Two live metal terminals lie side by side in a plastic housing and may reach 100 C. A bar across each end must hold them without letting them touch the housing or each other.

From the tool's axis, each terminal has an M3 thread 7 mm out, for an M3 x 8 pan-head screw with a 5.6 mm head. At the front a 4 mm copper leg passes through 17.5 mm out on both sides. The housing has tapered pockets that grip the bar's ends: their floors are 31 mm out and they narrow to 10.9 mm high. In front of the terminals 4.25 mm is free before the next part, except at the screws. Tightening a clamp puts up to 46 N on the bar, along its height. One design should serve front and rear, 20,000 a year in all.

Glass-filled PBT V0 insulates, stays stiff at 100 C and moulds to the accuracy a wedge fit needs. The bar is 62 x 11 x 4 mm: 4 fits the free 4.25, and 11 is a light squeeze in pockets that narrow to 10.9.

Two 6.5 mm holes, 17.5 out, let the legs through with at least 1 mm to spare all round. They leave 4.5 mm of height, and even if the whole 46 N crossed one of them the shear would be 46 / (4.5 x 4) = 2.6 MPa. The screws sit in 6.2 mm counterbores with 2.5 mm left under the head, so an M3 x 8 reaches 5.5 mm into the terminal.

The holes are symmetrical about the axis, so the same bar fits both ends by turning it round. All of them run through the thickness, and a plain two-plate mould makes it.

The model, in FreeCAD:

```python
"""Carrier. A bar across the ends of both terminals, which lie on z = 0."""

import math

import FreeCAD as App
import Part
from FreeCAD import Vector

FINE_DRAFT = 0.6
WELL_D = 6.2
CLEAR_D = 3.2
SOCKET_Y = 17.5
HUB_H = 11
SOCKET_MOUTH = 7.5
LEAD_Y = 7
CARRIER_Y, CARRIER_T, CARRIER_SEAT = 31, 4, 2.5


def rounded_rectangle(x, y, r, z):
    """Wire of a rectangle with half sizes x and y and corner radius r, at height z."""
    up = Vector(0, 0, 1)
    return Part.Wire([
        Part.makeLine(Vector(x, r - y, z), Vector(x, y - r, z)),
        Part.makeCircle(r, Vector(x - r, y - r, z), up, 0, 90),
        Part.makeLine(Vector(x - r, y, z), Vector(r - x, y, z)),
        Part.makeCircle(r, Vector(r - x, y - r, z), up, 90, 180),
        Part.makeLine(Vector(-x, y - r, z), Vector(-x, r - y, z)),
        Part.makeCircle(r, Vector(r - x, r - y, z), up, 180, 270),
        Part.makeLine(Vector(r - x, -y, z), Vector(x - r, -y, z)),
        Part.makeCircle(r, Vector(x - r, r - y, z), up, 270, 360),
    ])


# The bar narrows towards z = 0
inset = CARRIER_T * math.tan(math.radians(FINE_DRAFT))
bottom = rounded_rectangle(HUB_H / 2 - inset, CARRIER_Y - inset, 0.6 - inset, 0)
top = rounded_rectangle(HUB_H / 2, CARRIER_Y, 0.6, CARRIER_T)
carrier = Part.makeLoft([bottom, top], True, True)

holes = []
for side in (-1, 1):
    socket = Vector(0, side * SOCKET_Y, -1)
    holes.append(Part.makeCylinder(SOCKET_MOUTH / 2 - 0.5, CARRIER_T + 2, socket))

    # Counterbored from the top down to the seat
    lead = Vector(0, side * LEAD_Y, -1)
    well = Vector(0, side * LEAD_Y, CARRIER_SEAT)
    holes.append(Part.makeCylinder(CLEAR_D / 2, CARRIER_T + 2, lead))
    holes.append(Part.makeCylinder(WELL_D / 2, CARRIER_T, well))

for hole in holes:
    carrier = carrier.cut(hole)

result = carrier
Part.show(result)
```
